When an implement is parked off its tractor, two legs hold up the front end with 3 kN each, and each leg slides and is pinned in a holder welded to the outside of a vertical frame plate. The leg is a 50 mm square tube that travels 402 mm; a 16 mm pin, pushed in along the way of travel and parallel to the plate, locks it up or down 150 mm above the holder's lower end, where the raised foot comes to rest, while a stop bolt through the leg lands on the upper end, 200 mm higher. It lives in mud and rain, and 120 are needed a year.

A square leg wants a square sleeve. A 60 x 60 x 4 tube of S355 is 52 mm inside, which leaves 2 mm of play in all for paint and dirt. Over the 200 mm length that lets the leg lean by about 0.6 degrees, or some 4 mm at a foot 400 mm further down.

The tube is sawn square at both ends, because both ends are stops: the foot meets the lower one and the stop bolt the upper one. One flat side lies on the frame plate for its full 200 mm of weld.

The pin's 16.5 mm hole goes through the two walls that stand square to the plate, so it can be pulled without touching the frame. 3 kN on two 4 mm walls and a 16 mm pin is 23 MPa. The holes are drilled in a jig, and the socket is coated with the frame.

CAD program (OpenSCAD, mm):

```openscad
// Leg socket.

$fn = 96;

STAND_WALL = 4;
STAND_SOCKET = 60;
STAND_SOCKET_L = 200;
STAND_PIN_AT = 150;
ROD_HOLE = 16.5;
eps = 0.01;

module rounded_square(w, h, r) {
    offset(r) square([w - 2 * r, h - 2 * r], center = true);
}

module box_section(w, h, wall) {
    difference() {
        rounded_square(w, h, 2 * wall);
        rounded_square(w - 2 * wall, h - 2 * wall, wall);
    }
}

difference() {
    linear_extrude(STAND_SOCKET_L)
        box_section(STAND_SOCKET, STAND_SOCKET, STAND_WALL);

    // rod hole, through both walls along y
    translate([0, 0, STAND_PIN_AT])
        rotate([90, 0, 0])
            cylinder(d = ROD_HOLE, h = STAND_SOCKET + 2 * eps, center = true);
}
```
